Three of these posts hold the two plates of a chain drive's motor mount 28 mm apart, on a small tracked vehicle that needs 720 posts a year. Each stands on an M8 stud that passes through 9 mm slots in both plates, 6 mm longer than they are wide, and the plates are clamped against its ends; the chain between the plates pulls with 1.2 kN, 2.1 kN at peak. One post stands inside the chain loop, where the link plates pass 13.9 mm from its stud's axis, and the space is dry but dusty.

The post has to keep two plates parallel and stay clear of a running chain. A plain tube does both. I take 6061-T6 bar of 15.875 mm, a stock size, drill it through and face it to 28 mm on the lathe, so both ends are square to the bore.

The 8.5 mm bore slips over the M8 stud with 0.5 mm of play. The outside is wider than the 9 mm slots, so the end bears on the plate on both sides of a slot wherever the motor is set. A larger post would bear better, but the chain limits it: at 7.9 mm radius the post leaves 13.9 − 7.9 = 6 mm to the link plates.

With the stud in the middle of a slot, about 66 mm² of the end face bears on the plate, so each 10 kN of clamping force puts 152 MPa on it, below the alloy's yield of about 275 MPa.

The model, in CadQuery:

```python
"""Motor post."""

import cadquery as cq

POST = 15.875
POST_BORE = 8.5
POST_L = 28

sleeve = (
    cq.Workplane("XY")
    .circle(POST / 2)
    .extrude(POST_L)
    .edges("%CIRCLE")
    .chamfer(0.3)
    .faces(">Z")
    .workplane()
    .hole(POST_BORE)
)

result = sleeve
```
